- Carries a servo that stands on end, shaft pointing backward, between the two side rails of a walking robot.
- Datum: the output axis, and the plane where the servo's ears seat; the part lies ahead of that plane.
- Servo: 40.4 x 20 mm, reaching 10.1 mm above the axis and 30.3 below, 26.7 mm deep ahead of the ears. Four ear holes, 14.65 mm above and 34.85 below the axis, 10 mm apart. It is pushed in from behind, with a lead on its upper end.
- Rails: inner faces 30 mm apart; M3 screws from outside, 12 mm ahead of the ears, 19 and 29 mm below the axis. A cable clip needs one M3 screw 9 mm below it.
- Another bracket, 30 mm wide, has its top 37.5 mm below the axis and begins 10.5 mm ahead of the ears.
- Torque: 1.6 N m at stall.
- 200 a year, indoors.

Two things compete for the space below the axis: the lower ear screws, at 34.85 mm, and the bracket underneath, at 37.5 mm. I let the web and the flanges end at different heights. The flanges stop 34 mm below the axis, 3.5 mm over that bracket. The web runs on as a 20 mm wide tab to 41 mm, where it passes behind the bracket.

It is laser-cut from 2 mm 5052 aluminium and bent twice into a U, 30 mm wide and 22 deep. Stall torque across that width is 1.6 N m / 30 mm = 53 N a side, which two M3 screws hold easily. They go into clinched nuts, because the servo fills the inside.

The 41 x 20.5 mm window has a 5 mm wide notch at its upper end, so that the case goes in with its lead attached. The window is milled after bending, since its edges lie 0.75 mm from the bends.

The part in build123d (millimetres):

```python
"""Roll cradle."""

from build123d import *

T = 2
BEND_R = 2
HOLE = 3.2  # clearance for M3
CORNER = 2
CLINCH_HOLE = 4.2
SERVO_W = 20
SERVO_MID = 10.1  # output axis to the middle of the case
EAR_PITCH = (49.5, 10)
WINDOW, WINDOW_R = (41, 20.5), 2  # for a standard 40 x 20 servo
NOTCH, NOTCH_R = (2, 5), 1.5  # lets the roll servo's lead through the window
FIXTURE_PITCH = 53  # two holes by which a cradle's web is screwed flat while its window is milled
CRADLE_W, CRADLE_H = 30, 22
ROLL_WEB, ROLL_FLANGE = (-21, 41), (-14, 34)  # from the roll axis downward
ROLL_SHOULDER = 10  # the flange's top edge falls by this much
ROLL_HOLES, ROLL_ROW = (-1, 9, 19, 29), 12
ROLL_CLIP, ROLL_NUTS = ROLL_HOLES[1], ROLL_HOLES[2:]  # for the lead clip and for the rails


def rounded(corners):
    """An outline through (x, y, radius), listed anticlockwise."""
    with BuildSketch() as outline:
        Polygon(*[(x, y) for x, y, _ in corners], align=None)
        for x, y, radius in corners:
            if radius:
                fillet(outline.vertices().sort_by_distance((x, y, 0))[0], radius)
    return outline.sketch


def section(width, height, sides=(-1, 1)):
    """A bent section across X: its base on z = 0, with a flange rising on each of these sides."""
    outer, half = BEND_R + T, width / 2
    right = [(half, 0, outer), (half, height, 0), (half - T, height, 0), (half - T, T, BEND_R)]
    left = [(-y, z, r) for y, z, r in reversed(right)]
    return Plane.YZ * rounded((right if 1 in sides else [(half, 0, 0), (half, T, 0)]) + left)


def flange_corners(part):
    return part.edges().filter_by(Axis.Y).group_by(Axis.Z)[-1]


def servo_opening():
    """The window, lead notch, ear holes and fixture holes of a cradle, whose +x is the servo's long end."""
    with BuildSketch() as opening:
        with Locations((SERVO_MID, 0)):
            RectangleRounded(*WINDOW, WINDOW_R)
            with GridLocations(*EAR_PITCH, 2, 2):
                Circle(HOLE / 2)
            with GridLocations(FIXTURE_PITCH, 0, 2, 1):
                Circle(HOLE / 2)
        with Locations((SERVO_MID - WINDOW[0] / 2, 0)):
            RectangleRounded(2 * NOTCH[0], NOTCH[1], NOTCH_R)
    return opening.sketch


top, bottom = ROLL_FLANGE
with BuildPart() as cradle:
    extrude(Pos(top, 0) * section(CRADLE_W, CRADLE_H), bottom - top, dir=(1, 0, 0))
    with BuildSketch(Plane.XZ):
        Polygon((top, BEND_R + 2 * T), (top + ROLL_SHOULDER, CRADLE_H), (top, CRADLE_H), align=None)
        with Locations(*[(x, ROLL_ROW) for x in ROLL_HOLES]):
            Circle(HOLE / 2)
        with Locations(*[(x, ROLL_ROW) for x in (ROLL_CLIP, *ROLL_NUTS)]):
            Circle(CLINCH_HOLE / 2)
    extrude(amount=CRADLE_W / 2, both=True, mode=Mode.SUBTRACT)
    fillet(flange_corners(cradle), CORNER)
    with BuildSketch():  # tabs for the servo's ears
        with Locations((sum(ROLL_WEB) / 2, 0)):
            RectangleRounded(ROLL_WEB[1] - ROLL_WEB[0], SERVO_W, CORNER)
    extrude(amount=T)
    extrude(servo_opening(), T, mode=Mode.SUBTRACT)

result = cradle.part
```
